Where a turning camera head meets its fixed base there is an open gap. A shaft seal further in does the sealing; this part only has to keep driven rain and dirt from blowing straight at it, and must not brake the head.

It sits on the base's flat shoulder, which is the height datum. A round neck of 77 mm radius rises 4 mm from the shoulder. Five casting pockets in the shoulder, which reach out to 81.3 mm radius, have to be covered. The head's underside passes 6.2 mm above the shoulder and turns without end at up to 120 deg/s.

It must stay put without screws or glue, in sun and frost from -50 to +60 deg C. We build 3,000 heads a year, with one of these on each.

An elastic ring can hold itself on the neck, so I press it from EPDM, which stands sun, ozone and frost.

Its bore has 75.4 mm radius. On the 77 mm neck it is stretched by 2%, which grips without adhesive. The foot is 81.5 mm in radius before stretching, so it covers the pockets out to 81.3 mm.

The ring is 5.2 mm high. It stands 1.2 mm above the neck and leaves about 1 mm under the turning head: a narrow path for rain, but no contact and so no friction. The outside steps in toward the top, from 81.5 to 79.5 mm radius, and the section has no undercut, so it comes straight out of a two-part mould.

The model, in build123d:

```python
"""Weather ring. The black stepped ring in the pan gap, stretched by 2% on to the housing's neck."""

from build123d import *

BASE_TOP = (86.5, 135)
NECK_R, NECK_TOP, WEATHER_R = 77, 139, 81.5


def turned(points):
    """A solid of revolution about z through (radius, z)."""
    with BuildPart() as part:
        with BuildSketch(Plane.XZ):
            Polygon(*points, align=None)
        revolve(axis=Axis.Z)
    return part.part


bore, top = NECK_R * 0.979, NECK_TOP + 1.2 - BASE_TOP[1]

result = turned([(bore, 0), (WEATHER_R, 0), (WEATHER_R, 1.2), (WEATHER_R - 1, 1.6), (WEATHER_R - 1, 3), (WEATHER_R - 2, top), (bore, top)])
```
